The upper body of a service robot needs a cover that widens toward the shoulders. Datum: the waist ring's top at the body's middle; y backward.

- Waist ring: spigot 184.6 × 126.6 mm, 6 mm high, with a notch 13 mm wide at each screw that lets a 12 mm lug through to the wall; M4 screws from below at (±78, ±37).
- Shoulder covers: outside 260 × 172 mm, starting 1 mm above this part's top edge at 363 mm.
- An inner rib lies on seats 355 mm up, with M3 screws at (±116, ±30).
- A circuit board 130 × 96 mm, its middle 88 mm up, must come straight out at the back. Its lid is 136 mm wide, from 18 to 158 mm up, with M3 screws at x ±62: 32 mm up (seat 55 behind) and 144 mm up (seat 63 behind).
- Switch plate 100 × 70 × 2 mm, centred 273 mm up, on a seat 73 mm behind; M3 screws at ±45 and ±30 mm.
- Mast and console carry all other loads. Two a year.

With the structure elsewhere, a 2.2 mm skin will do. I sinter it in PA12 as one ring, so no upright seam has to be filled and sanded. It grows from 190 × 132 mm at the waist to 260 × 172 mm at the top, and the spigot below has 0.5 mm of play.

Every screw gets a brass insert in solid material that reaches out to the wall. The lugs at the waist are 11 mm high for M4, those for the rib 10 mm high for M3. The powder supports them during the build.

The back is flat nowhere, so the switch plate gets a frame of its own. A thickened block is cut to a level seat in a 101 × 71 mm recess, with an 86 × 58 mm window for what hangs behind the plate. Sunk below the skin, the switches are hard to knock. The circuit board's opening leaves 0.5 mm round its lid.

The model, in CadQuery:

```python
"""Chest shell. Heights count from the floor: the brief's datum, the waist ring's top, is at z = 262."""

import math
import cadquery as cq

WALL, SHELL_PLAY, FULLNESS = 2.2, 0.5, 3.1
CHEST_Z = 262
SHOULDER_Z = 625
CHEST_ROWS = [(CHEST_Z, 95, 66), (322, 98, 68), (383, 105, 72), (443, 114, 77), (504, 123, 82), (564, 128, 85), (SHOULDER_Z, 130, 86)]
BELT_POSTS = [(x, y) for x in (-78, 78) for y in (-37, 37)]
BELT_LUG_H = 11
RIB_POSTS = [(x, y) for x in (-116, 116) for y in (-30, 30)]
LUG_W = 12
RIB_Z = 617
BOARD_HATCH, BOARD_HATCH_LUGS = (136, 280, 420), [(62, 294, 55), (62, 406, 63)]
PANEL, PANEL_Z, PANEL_Y, PANEL_HOLES = (100, 70, 2), 535, 73, [(x, y) for x in (-45, 45) for y in (-30, 30)]
BACK = cq.Plane(origin=(0, 0, 0), xDir=(-1, 0, 0), normal=(0, 1, 0))


def block(x, y, z):
    """A box between three pairs of coordinates."""
    middle = (sum(x) / 2, sum(y) / 2, sum(z) / 2)
    return cq.Workplane("XY", origin=middle).box(*(abs(b - a) for a, b in (x, y, z)))


def rounds(points, d, z, on="XY"):
    """Bosses or holes of diameter d at points of a plane, between two heights."""
    return cq.Workplane(on).workplane(offset=z[0]).pushPoints(points).circle(d / 2).extrude(z[1] - z[0])


def rounded_block(width, height, radius, z, y):
    """A box with rounded corners, centred at height z, between two depths towards the back."""
    return (
        cq.Workplane(BACK)
        .workplane(offset=y[0])
        .center(0, z)
        .box(width, height, y[1] - y[0], centered=(True, True, False))
        .edges("|Y")
        .fillet(radius)
    )


def span(width, middle=0):
    return middle - width / 2, middle + width / 2


def about(centre, points):
    return [(centre[0] + x, centre[1] + y) for x, y in points]


def section(z, a, b):
    """The body's outline at height z, between an ellipse and a rectangle."""
    turns = [2 * math.pi * k / 32 for k in range(32)]
    fulls = [(abs(math.sin(t)) ** FULLNESS + abs(math.cos(t)) ** FULLNESS) ** (-1 / FULLNESS) for t in turns]
    points = [cq.Vector(-a * f * math.sin(t), b * f * math.cos(t), z) for t, f in zip(turns, fulls)]
    return cq.Wire.assembleEdges([cq.Edge.makeSpline(points, periodic=True, parameters=list(range(33)))])


def skin(rows, inset=0.0):
    """The solid through rows; with an inset, the room inside it, which runs past both ends."""
    if inset:
        rows = [(z, a - inset, b - inset) for z, a, b in rows]
        for end, next_in in ((0, 1), (-1, -2)):
            rows[end] = tuple(p + (p - q) / abs(rows[end][0] - rows[next_in][0]) for p, q in zip(rows[end], rows[next_in]))
    return cq.Workplane(obj=cq.Solid.makeLoft([section(*row) for row in rows]))


def lugs(points, z, width=LUG_W):
    """Blocks that reach from screw places out to the side walls."""
    result = cq.Workplane()
    for x, y in points:
        result = result.union(block((x - math.copysign(LUG_W / 2, x), math.copysign(140, x)), span(width, y), z))
    return result


def hatch_opening(opening, gap):
    width, low, high = opening
    return rounded_block(width + 2 * gap, high - low + 2 * gap, 10 + gap, (low + high) / 2, (0, 120))


def hatch_lugs(seats):
    result = cq.Workplane()
    for x, z, seat in seats:
        for s in (-1, 1):
            result = result.union(block((s * (x - 5), s * 140), (seat - 9, seat), span(LUG_W, z)))
    return result


def hatch_inserts(seats):
    result = cq.Workplane()
    for x, z, seat in seats:
        result = result.union(rounds([(-x, z), (x, z)], 4, (seat - 7.5, seat), BACK))
    return result


fittings = (
    lugs(BELT_POSTS, (CHEST_Z, CHEST_Z + BELT_LUG_H))
    .union(lugs(RIB_POSTS, (RIB_Z - 10, RIB_Z)))
    .union(hatch_lugs(BOARD_HATCH_LUGS))
    .union(block(span(PANEL[0] + 6), (PANEL_Y - 8, 120), span(PANEL[1] + 6, PANEL_Z)))
    .intersect(skin(CHEST_ROWS, WALL / 2))
)

chest = (
    skin(CHEST_ROWS)
    .cut(skin(CHEST_ROWS, WALL))
    .cut(hatch_opening(BOARD_HATCH, SHELL_PLAY))
    .union(fittings)
    .cut(hatch_inserts(BOARD_HATCH_LUGS))
    .cut(rounds(BELT_POSTS, 5, (CHEST_Z, CHEST_Z + BELT_LUG_H)))
    .cut(rounds(RIB_POSTS, 4, (RIB_Z - 7.5, RIB_Z)))
    # the switch panel's recess
    .cut(rounded_block(PANEL[0] + 1, PANEL[1] + 1, 5, PANEL_Z, (PANEL_Y, PANEL_Y + 40)))
    .cut(rounded_block(PANEL[0] - 14, PANEL[1] - 12, 9, PANEL_Z, (PANEL_Y - 8, PANEL_Y)))
    .cut(rounds(about((0, PANEL_Z), PANEL_HOLES), 4, (PANEL_Y - 8, PANEL_Y), BACK))
)

result = chest
```
